The arm holds a track idler from its outer side and joins it to a sliding rod. Datum: the idler's axis, and the face where its 30 mm seal sleeve lands. x runs toward the crawler's middle.

- Axle: 20 mm, clamped by an M12 bolt on a 35 × 5 washer. A cover stands 27.5 mm outward.
- Idler: radius 75, 16 to 51 inward; hub radius 31, from 1.5 inward. Keep sludge from building up on it.
- Rod: M20 × 1.5 stud, 16 long, parallel to x, 19 up and 33.5 inward. Its shoulder seats at x 93; nothing may pass that plane.
- Guide screw: parallel to the rod, 2 up and 3 outward, with a 12 × 100 shoulder and an M10 thread 16 long. Its head's underside stands at x 169. It takes the side load of steering.

The idler pushes with 4.5 kN along x, 33.5 inward. Sixty a year.

The push runs 33.5 mm beside the arm's face, so the blade bends. I mill it 13 mm thick from 304; beside the axle it is about 56 mm high. With 40 mm to its middle, 4.5 kN gives 180 N m, or 114 MPa, plus 6 MPa direct, against about 205. With washer and bolt head it still clears the cover by 2 mm.

A foot from x 77 to 93 reaches 53 mm inward, behind the idler. It takes the rod's stud over its full 16 mm. As it covers the idler's whole width with a gap of 2 mm, it also scrapes it.

The guide screw's head position puts its shoulder's end at x 69. The shoulder is therefore bedded 24 mm deep, so that steering bends the plain shank and not the thread. The blade thickens to 21 mm from x 41 to enclose this seat, and stays 8 mm from the idler.

The part in FreeCAD (millimetres):

```python
"""Idler arm."""

import math
import FreeCAD as App
import Part
from FreeCAD import Vector

WIDTH, TRACK_W = 325, 130
TRACK_OUT = (WIDTH - TRACK_W) / 2
B6204 = (20, 28.6, 47, 14)  # bore, inner ring, outside, width
ARM_OUT, ARM_T, ARM_R = 131, 13, 28
ARM_FOOT_X, ARM_FOOT_L, ARM_FOOT_Z, ARM_FOOT_H = 77, 16, (-14, 42), 53  # the foot scrapes the idler's rim and treads
ARM_HEEL_X, ARM_HEEL_T = 41, 8  # the blade is thicker next to the foot, round the stop screw's seat
GUIDE_Z = 19
JACK = (20, 1.5)
STOP_OUT = 134
STOP_Z = 2
STOP_D = 12
STOP_SUNK = 24
STOP_TAP = 19
COARSE = {6: 1, 8: 1.25, 10: 1.5, 12: 1.75}
LEAD_IN = 0.5


def polar(r, degrees):
    return r * math.cos(math.radians(degrees)), r * math.sin(math.radians(degrees))


def touch(point, r, way):
    """Where a line from the point touches the circle about the origin; way 1 is anticlockwise of it."""
    return polar(r, math.degrees(math.atan2(point[1], point[0]) + way * math.acos(r / math.hypot(*point))))


def rims(part, *circles):
    """The circular edges about Z with these diameters and heights."""
    return [e for e in part.Edges if isinstance(e.Curve, Part.Circle) for d, z in circles if abs(2 * e.Curve.Radius - d) < 0.01 and (e.Curve.Center - Vector(0, 0, z)).Length < 0.01]


def tapped(d, depth):
    """A blind tapped hole down from z = 0, with its core drilled three pitches deeper."""
    core, deep = (d - COARSE[d]) / 2, depth + 3 * COARSE[d]
    down = Vector(0, 0, -1)
    thread = Part.makeCylinder(d / 2, depth, Vector(0, 0, 0), down)
    drilled = Part.makeCylinder(core, deep - depth, Vector(0, 0, -depth), down)
    point = Part.makeCone(core, 0, 0.6 * core, Vector(0, 0, -deep), down)
    return thread.fuse([drilled, point])


ARM_ROD_AT, ARM_STOP_AT = (GUIDE_Z, TRACK_OUT - ARM_OUT), (STOP_Z, STOP_OUT - ARM_OUT)


def arm_outline():
    low, top = ARM_FOOT_Z
    foot = [(ARM_FOOT_X, low), (ARM_FOOT_X + ARM_FOOT_L, low), (ARM_FOOT_X + ARM_FOOT_L, top), (ARM_FOOT_X, top)]
    points = [Vector(x, y, 0) for x, y in [touch(foot[0], ARM_R, -1), *foot, touch(foot[3], ARM_R, 1)]]
    edges = [Part.LineSegment(a, b).toShape() for a, b in zip(points, points[1:])]
    edges.append(Part.Arc(points[-1], Vector(-ARM_R, 0, 0), points[0]).toShape())
    return Part.Face(Part.Wire(edges))


low, top = ARM_FOOT_Z
blade = arm_outline().extrude(Vector(0, 0, ARM_T))
heel = arm_outline().extrude(Vector(0, 0, -ARM_HEEL_T))
heel = heel.cut(Part.makeBox(2 * ARM_FOOT_X, 2 * ARM_FOOT_X, ARM_HEEL_T, Vector(ARM_HEEL_X - 2 * ARM_FOOT_X, -ARM_FOOT_X, -ARM_HEEL_T)))
foot = Part.makeBox(ARM_FOOT_L, top - low, ARM_FOOT_H, Vector(ARM_FOOT_X, low, -ARM_FOOT_H))
arm = blade.fuse([heel, foot]).removeSplitter()

arm = arm.cut(Part.makeCylinder(B6204[0] / 2, ARM_T + 2, Vector(0, 0, -1)))
arm = arm.makeChamfer(LEAD_IN, rims(arm, (B6204[0], 0)))

face_x = ARM_FOOT_X + ARM_FOOT_L
inward = Vector(-1, 0, 0)
rod_at, stop_at = Vector(face_x, *ARM_ROD_AT), Vector(face_x, *ARM_STOP_AT)
arm = arm.cut(Part.makeCylinder(JACK[0] / 2, ARM_FOOT_L, rod_at, inward))
arm = arm.cut(Part.makeCylinder(STOP_D / 2, STOP_SUNK, stop_at, inward))
sink = STOP_D / 2 + LEAD_IN
arm = arm.cut(Part.makeCone(sink, 0, sink, stop_at, inward))
tap = tapped(10, STOP_TAP)
tap.Placement = App.Placement(stop_at + inward * STOP_SUNK, App.Rotation(Vector(0, 0, 1), Vector(1, 0, 0)))
arm = arm.cut(tap)

result = arm.removeSplitter()
Part.show(result)
```
